Inside a robot's base, one level carries the electronics and the body's column. Datum: robot's centre, at this part's underside; x left, y backward, mm.
- Posts below and above, M6: (±168, ±122).
- Column foot, M6: x ±44, y 84.6, 140.6. It brings 200 N down, 350 N when a hand leans on the chest screen, and 430 N sideways when the head is pushed.
- Two computers, cooled from below, M4: x ±32, ±112, y −170, −34.
- Power board 150 x 100 at (−137, 52), M3: x −67, −167, −207, y 7, 97. Controller at (117, 52), M3: x 67, 167, same y.
- Contactors and fuse, M4: x −44, −8, 34, y 19, 67.
- 50 W resistor needing a heat sink, M3: (−146.3, −50.2), (−167.7, −89.9).
- Service panel, M4: (±111, 182).
- Skirt screws, M4, 22 below datum: faces at y −192 (x ±90) and 220 (x ±58).
- Cables pass up from below.
- 600 yearly.

Everything bolts to one flat level, so this is laser-cut 3 mm steel with four tabs bent down for the skirt. Steel takes M3 threads directly and soaks up the resistor's heat. It is zinc plated.

The M4 units are fitted from above when the underside is hard to reach, so they get clinch nuts. The rear skirt tabs have them too.

The plate is 360 mm wide. An ear reaches out to x = −214 under the power board's end. Windows of 90 x 90 mm let air under the computers, and smaller ones under the boards. Five slots of 80 x 26 pass the cables.

The column's 350 N is carried between the two rear posts. Beside the cable slot, 82 mm from the middle, the bending is 175 × 86 = 15,050 Nmm on 101 mm of width: 99 MPa against 235. The 430 N lies in the plate's own plane, where it is stiff.

The part in build123d (millimetres):

```python
"""Lower deck."""

import math
from bisect import bisect
from itertools import accumulate
from build123d import *

Y = Vector(0, 1, 0)
Z = Vector(0, 0, 1)
SIDES = (1, -1)  # left, right
CLEAR = {3: 3.4, 4: 4.5, 5: 5.5, 6: 6.6}  # clearance holes, ISO 273
CLINCH_HOLE = 5.4  # for an M4 self-clinching nut
RIVET_HEAD = 0.6
FORMED = 3
SKIRT = [(0, 70, 0, 258, 248, 2.9, 0), (0, 280, 0, 244, 228, 2.9, 0), (0, 490, 0, 213, 193, 2.9, 0)]
PAD_SINK = 9
SKIRT_FIX = [(90, 234), (85, 420)]  # across and up: where the skirt's front is screwed to the decks
SKIRT_BACK_X = (58, 112)  # its back's screws stand aside, so that a straight driver reaches the front's
CHASSIS_Z, CHASSIS_T = 70, 4
FLOOR_Z = CHASSIS_Z + CHASSIS_T
POSTS = [(s * 168, t * 122) for s in SIDES for t in (-1, 1)]
POST_L = 182
DECK_T = 3
LOWER_Z = FLOOR_Z + POST_L
LOWER_FRONT = -186
DECK_W = 360
TAB_W = 24
COLUMN_D = 40
COLUMN_FRONT = 92
COLUMN_Y = COLUMN_FRONT + RIVET_HEAD + COLUMN_D / 2
FOOT_FIX = [(s * 44, COLUMN_Y + t * 28) for s in SIDES for t in (-1, 1)]
CABLE_WAYS, CABLE_WAY = [(0, -4), *[(s * x, y) for s in SIDES for x, y in ((120, -12), (105, 130))]], (80, 26, 10)  # in the lower deck: width, length, corner radius
FUSE_AT = (-44, 43)
CONTACTORS = [(-8, 43), (34, 43)]
CONTACTOR_FIX = 48
COMPUTERS = [(s * 72, -102) for s in SIDES]
COMPUTER_FIX = [(s * 40, t * 68) for s in SIDES for t in (-1, 1)]
POWER_W = 150
CONTROL_W = 110
BOARD_L = 100
POWER_AT, CONTROL_AT = (-137, 52), (117, 52)
POWER_FIX, CONTROL_FIX = ([(x, t * 45) for x in across for t in (-1, 1)] for across in ((70, -30, -70), (50, -50)))
DUMP_AT, DUMP_FIX = (-157, -70), [(s * 10.7, s * 19.85) for s in SIDES]  # the brake chopper's resistor, of the usual 50 W case; the deck is its heat sink
SERVICE_Y = 204
SERVICE_FIX = [(s * 111, 182) for s in SIDES]


def drill(points, way, d, depth):
    """Holes in the piece being built, from each point along way."""
    add([Solid.make_cylinder(d / 2, depth, Plane(p, z_dir=way)) for p in points], mode=Mode.SUBTRACT)


def rounded_face(plane, corners):
    """A face from corners (x, y) or (x, y, radius)."""
    face = Face(Wire.make_polygon([(c[0], c[1], 0) for c in corners]))
    for x, y, r in (c for c in corners if len(c) > 2):
        face = face.fillet_2d(r, [min(face.vertices(), key=lambda v: math.hypot(v.X - x, v.Y - y))])
    return plane * face


def sheet(plane, corners, t):
    """Adds a flat of sheet that lies on plane."""
    add(Solid.extrude(rounded_face(plane, corners), plane.z_dir * t))


def fold(plane, a, b, t, angle, length=0, corner=3, radius=None):
    """Bends the sheet on plane at its edge a to b (metal on the left), at that inside radius or else t, toward the plane's z if angle is positive.
    Adds the bend and a flange of that length, and gives the flange's plane: origin amid the bend's end, y out along the flange."""
    a, b = plane.from_local_coords((*a, 0)), plane.from_local_coords((*b, 0))
    along, up, radius = (a - b).normalized(), plane.z_dir, radius or t
    axis = Axis(a + up * (radius + t if angle > 0 else -radius), along if angle > 0 else -along)
    add(Solid.revolve(Face(Wire.make_polygon([a, b, b + up * t, a + up * t])), abs(angle), axis))
    turn = Axis((0, 0, 0), axis.direction)
    flange = Plane(axis.position + ((a + b) / 2 - axis.position).rotate(turn, abs(angle)), along, up.rotate(turn, abs(angle)))
    half, tip = (a - b).length / 2, (corner,) if corner else ()
    if length:
        sheet(flange, [(-half, 0), (half, 0), (half, length, *tip), (-half, length, *tip)], t)
    return flange


def cut_out(plane, places, w, h, r, depth):
    """Windows with round corners through the piece being built, depth to each side of plane."""
    add([Solid.extrude(plane * Pos(x, y, -depth) * stadium(w, h, r), plane.z_dir * 2 * depth) for x, y in places], mode=Mode.SUBTRACT)


def stadium(w, h, r=None):
    """A rectangle with round corners; without r, with round ends."""
    if r is not None and 2 * r < min(w, h):
        return rounded_face(Plane.XY, [(-w / 2, -h / 2, r), (w / 2, -h / 2, r), (w / 2, h / 2, r), (-w / 2, h / 2, r)])
    x, r = (w - h) / 2, h / 2
    if not x:
        return Face(Wire.make_circle(r))
    return Face(Wire([Edge.make_line((-x, -r), (x, -r)), Edge.make_three_point_arc((x, -r), (x + r, 0), (x, r)), Edge.make_line((x, r), (-x, r)), Edge.make_three_point_arc((-x, r), (-x - r, 0), (-x, -r))]))


def stations(ribs):
    return [0, *accumulate(math.dist(a[:2], b[:2]) for a, b in zip(ribs, ribs[1:]))]


def rib_at(ribs, s):
    """The rib at distance s along a smooth curve through ribs, which never overshoots them."""
    run = stations(ribs)
    rates = [[(q - p) / (s1 - s0) for p, q in zip(a, b)] for a, b, s0, s1 in zip(ribs, ribs[1:], run, run[1:])]
    inner = [[2 * p * q / (p + q) if p * q > 0 else 0 for p, q in zip(a, b)] for a, b in zip(rates, rates[1:])]
    end = lambda rate, beside: [p + (p - q) / 2 for p, q in zip(rate, beside)]
    slopes = [end(rates[0], inner[0]), *inner, end(rates[-1], inner[-1])] if inner else rates * 2
    k = min(max(bisect(run, s) - 1, 0), len(ribs) - 2)
    h = run[k + 1] - run[k]
    t = (s - run[k]) / h
    return [(1 + 2 * t) * (1 - t) ** 2 * a + t * (1 - t) ** 2 * h * p + t * t * (3 - 2 * t) * b + t * t * (t - 1) * h * q for a, b, p, q in zip(ribs[k], ribs[k + 1], slopes[k], slopes[k + 1])]


def on_rib(rib, angle, draft=0.0, shrink=0.0, rake=0.0):
    """The point of a rib's superellipse at that angle. The flanks lean in by draft; rake tips the rib over."""
    x, y, turn, w, h, n, egg = rib
    c, s = math.cos(angle), math.sin(angle)
    r = (abs(c) ** n + abs(s) ** n) ** (-1 / n)
    high = (h - shrink) * r * s * (1 - egg * r * c)
    across = (w - shrink - high * math.tan(math.radians(draft))) * r * c
    return Vector(across, rake * high, high).rotate(Axis.Z, turn) + Vector(x, y, 0)


def height(ribs, x, y, draft=0.0):
    """How high a straight body of ribs stands over the point x, y of its parting."""
    rib, low, high = rib_at(ribs, y - ribs[0][1]), 0, math.pi
    for _ in range(40):
        mid = (low + high) / 2
        low, high = (mid, high) if on_rib(rib, mid, draft).X > x else (low, mid)
    return on_rib(rib, low, draft).Z


FORM_DRAFT = 3
SKIRT_PADS = [(x, z, round(height(SKIRT, x, z, FORM_DRAFT) - PAD_SINK)) for x, (_, z) in zip(SKIRT_BACK_X, SKIRT_FIX)]  # across, up, the seat's height


def deck_tabs(x, edge, reach, half=TAB_W / 2):
    """Corners of a tab that stands out from a deck's edge, in the outline's direction."""
    s = math.copysign(1, -edge)
    return [(x - s * half, edge), (x - s * half, reach), (x + s * half, reach), (x + s * half, edge)]


def deck_ears(level, k, ahead):
    """Folds the k-th deck's four tabs down: the skirt's bosses meet the front pair, its seats the back pair."""
    (boss_x, _), (x, z, seat) = SKIRT_FIX[k], SKIRT_PADS[k]
    behind = seat - FORMED - 2 * DECK_T
    for s in SIDES:
        fold(Plane.XY, (s * boss_x - TAB_W / 2, ahead), (s * boss_x + TAB_W / 2, ahead), DECK_T, -90, level - z + 7)
        fold(Plane.XY, (s * x + TAB_W / 2, behind), (s * x - TAB_W / 2, behind), DECK_T, -90, level - z + 7)
        drill([(s * boss_x, ahead, z - level)], -Y, CLEAR[4], 2 * DECK_T)
        drill([(s * x, behind, z - level)], Y, CLINCH_HOLE, 2 * DECK_T)


COMPUTER_SCREWS = [(x + a, y + b) for x, y in COMPUTERS for a, b in COMPUTER_FIX]
BOARD_SCREWS = [(x + a, y + b) for (x, y), points in ((POWER_AT, POWER_FIX), (CONTROL_AT, CONTROL_FIX)) for a, b in points]
DUMP_SCREWS = [(DUMP_AT[0] + a, DUMP_AT[1] + b) for a, b in DUMP_FIX]
CONTACTOR_SCREWS = [(x, y + s * CONTACTOR_FIX / 2) for x, y in (FUSE_AT, *CONTACTORS) for s in SIDES]

(boss_x, _), (x, _, seat) = SKIRT_FIX[0], SKIRT_PADS[0]
half, nose, tail, behind = DECK_W / 2, LOWER_FRONT + 6, SERVICE_Y, seat - FORMED - 2 * DECK_T
out, (fore, aft) = POWER_AT[0] - POWER_W / 2 - 2, (POWER_AT[1] + s * (BOARD_L / 2 + 2) for s in (-1, 1))
ear = [(-half, aft, 4), (out, aft, 6), (out, fore, 6), (-half, fore, 4)]  # under the power board's outer end
with BuildPart() as deck:
    sheet(Plane.XY, [(-half, nose, 55), *deck_tabs(-boss_x, nose, LOWER_FRONT), *deck_tabs(boss_x, nose, LOWER_FRONT), (half, nose, 55),
                     (half, tail, 60), *deck_tabs(x, tail, behind), *deck_tabs(-x, tail, behind), (-half, tail, 60), *ear], DECK_T)
    deck_ears(LOWER_Z, 0, LOWER_FRONT)
    for points, d in ((POSTS + FOOT_FIX, CLEAR[6]), (COMPUTER_SCREWS + SERVICE_FIX + CONTACTOR_SCREWS, CLINCH_HOLE), (BOARD_SCREWS + DUMP_SCREWS, 3)):
        drill([(a, b, 0) for a, b in points], Z, d, DECK_T)
    cut_out(Plane.XY, CABLE_WAYS, *CABLE_WAY, 5)
    cut_out(Plane.XY, COMPUTERS, 90, 90, 10, 5)  # air under the computers
    for at, w in ((POWER_AT, POWER_W), (CONTROL_AT, CONTROL_W)):  # and under the boards
        cut_out(Plane.XY, [at], w - 40, 50, 10, 5)

result = deck.part
```
